- Holds the right front leg of a spraying drone under its belly plate.
- Datum: screw A on the plate's underside; x outboard, y forward, z up (mm).
- The plate is 3 mm aluminium. M4 screws come at A (0, 0), B (14.4, 73.6) and C (66.0, 11.9). A and B also clamp an arm's socket above the plate and must not work loose. Another of the socket's screws has its head under the plate at (44.2, 31.0), 7.6 mm wide and 2.2 mm high, and needs room.
- Leg: 22 mm tube whose upper end is at (66.9, 65.0, -27.1). From there it runs down and outward along (0.370, 0.340, -0.864). A level 4.5 mm hole crosses it 19 mm from the end.
- The foot meets the ground near (129, 14, -240). Worst landing: 490 N upward there.
- Pesticide mist, sun, hosing.
- 4,000 a year.

The leg leans 30 degrees from upright and meets the ground outside all three screws, so the bracket needs a deep grip on the tube and a wide foot on the plate. Moulded PA6-GF30 gives both in one hollow piece.

The mould opens along the leg. The tube's seat is cored undersize, then drilled to 22.2 mm over 38 mm of depth, with a cross bolt halfway up. The wall is 3.4 mm at the mouth. Above it the body flares into a hollow fairing with 3 mm walls, thinning to 2.5 mm on the sloping inboard side, that runs into a 3 mm flange.

The foot's force acts about 50 mm outside the flange's edge. That moment, 24.5 N m, pulls about 160 N on each of the two inner screws.

Nylon creeps under a screw head, and two of these screws also hold an arm. The flange holes are therefore drilled to 6 mm for flanged metal spacers whose barrels are as long as the flange is thick, so the screws clamp metal. The spacers' own flanges, 12 mm across, hold the nylon up: a 7 mm screw head alone would catch it by only 0.5 mm a side.

The part in CadQuery (millimetres):

```python
"""Front bracket right, drawn from the aircraft's origin: screw A lies at (107.0, 211.1, 240). The axes point as in the brief."""

import math
import cadquery as cq

DRAFT = 1
CLEAR = {2: 2.4, 2.5: 2.9, 3: 3.4, 4: 4.5}  # clearance holes by thread
SPACER = (6, 4.2, 3)
MOTOR_X, MOTOR_Y, ARM_Z = 600, 588, 270
FRONT_SWEEP = 35
FRONT_ARM = 630  # rotor axis to the sleeve's inner end
SOCKET_SCREWS = [(x, y) for x in (10, 64) for y in (-26, 26)]
BELLY_Z = 240
LEG_SEAT = 38
LEG_BORE = 22.2
SKID_X = 236
SKID_Z = 14
FRONT_LEG = [(188, 289, 180), (212, 311, 124), (SKID_X, 252, SKID_Z), (SKID_X, 186, SKID_Z)]
BRACKET_WALL, BRACKET_D = 3, 29
FRONT_FAIRING = (130, [(20, -20, 14), (20, 20, 14), (-75, 32, 8), (-75, -32, 8)])  # section across the leg, and how far up it lies
FRONT_FLANGE, FRONT_FLANGE_BOLT = [(197, 284, 12), (179, 303, 12), (110, 295, 8), (97, 202, 8), (184, 212, 8)], (173, 223)


def lean(depth, draft=DRAFT):
    return abs(depth) * math.tan(math.radians(draft))


def outline(corners, at, inset=0):
    """A wire of lines and corner arcs, moved inward by inset."""
    points, path = [cq.Vector(x, y) for x, y, _ in corners], []
    for k, (_, _, radius) in enumerate(corners):
        a, b = (points[k] - points[k - 1]).normalized(), (points[(k + 1) % len(points)] - points[k]).normalized()
        turn = math.atan2(a.cross(b).z, a.dot(b))
        tip = points[k] + cq.Vector(-a.y - b.y, a.x + b.x) * (inset / (1 + a.dot(b)))
        r = radius - inset
        run = r * math.tan(turn / 2)
        path.append((tip - a * run, tip + (b - a).normalized() * (r / math.cos(turn / 2) - r), tip + b * run))
    start, middle, end = path[0]
    wire = at.moveTo(start.x, start.y).threePointArc(middle, end)
    for start, middle, end in path[1:]:
        wire = wire.lineTo(start.x, start.y).threePointArc(middle, end)
    return wire.close().val()


def ruled(wires):
    return cq.Workplane(obj=cq.Solid.makeLoft(wires, True))


def leg_plane(leg):
    """At the bracket's mouth: z runs up the leg, y is level."""
    up = (cq.Vector(*leg[0]) - cq.Vector(*leg[1])).normalized()
    return cq.Plane(cq.Vector(*leg[0]), cq.Vector(0, 0, 1) - up * up.z, up)


def cross_plane(leg):
    """On the bolt through bracket and leg."""
    at = leg_plane(leg)
    return cq.Plane(at.origin + at.zDir * (LEG_SEAT / 2), at.zDir, at.yDir)


def fairing(leg, top, wall=0):
    at, (height, corners) = leg_plane(leg), top
    half, r = BRACKET_D / 2, BRACKET_D / 2 - 0.5
    mouth = [(half, -half, r), (half, half, r), (-half, half, r), (-half, -half, r)]
    sections = [
        outline(mouth, cq.Workplane(at)),
        outline(mouth, cq.Workplane(at).workplane(offset=LEG_SEAT), wall - lean(LEG_SEAT)),
        outline(corners, cq.Workplane(at).workplane(offset=height), 1.1 * wall),
    ]
    return ruled(sections[bool(wall):])


def front_bracket_moulding():
    up = leg_plane(FRONT_LEG).zDir
    down = up * (-BRACKET_WALL / up.z)
    flange = ruled([
        outline(FRONT_FLANGE, cq.Workplane("XY", origin=(0, 0, BELLY_Z))),
        outline(FRONT_FLANGE, cq.Workplane("XY", origin=(down.x, down.y, BELLY_Z + down.z)), 0.2),
    ])
    belly_side = cq.Workplane("XY", origin=(0, 0, BELLY_Z)).box(900, 900, 400, centered=(True, True, False))
    return (
        fairing(FRONT_LEG, FRONT_FAIRING)
        .union(flange)
        .cut(fairing(FRONT_LEG, FRONT_FAIRING, BRACKET_WALL))
        .cut(belly_side)
    )


def make_front_bracket_right():
    leg_bore = cq.Workplane(leg_plane(FRONT_LEG)).circle(LEG_BORE / 2).extrude(LEG_SEAT)
    leg_bolt = cq.Workplane(cross_plane(FRONT_LEG)).circle(CLEAR[4] / 2).extrude(20, both=True)
    flange_holes = (
        cq.Workplane("XY", origin=(0, 0, BELLY_Z - BRACKET_WALL))
        .pushPoints(FRONT_FLANGE_HOLES)
        .circle(SPACER[0] / 2)
        .extrude(BRACKET_WALL)
    )
    return front_bracket_moulding().cut(leg_bore).cut(leg_bolt).cut(flange_holes)


SWEEP = math.radians(FRONT_SWEEP)
FRONT_FLANGE_HOLES = [
    (
        MOTOR_X + (x - FRONT_ARM) * math.cos(SWEEP) - y * math.sin(SWEEP),
        MOTOR_Y + (x - FRONT_ARM) * math.sin(SWEEP) + y * math.cos(SWEEP),
    )
    for x, y in SOCKET_SCREWS[::3]
] + [FRONT_FLANGE_BOLT]

result = make_front_bracket_right()
```
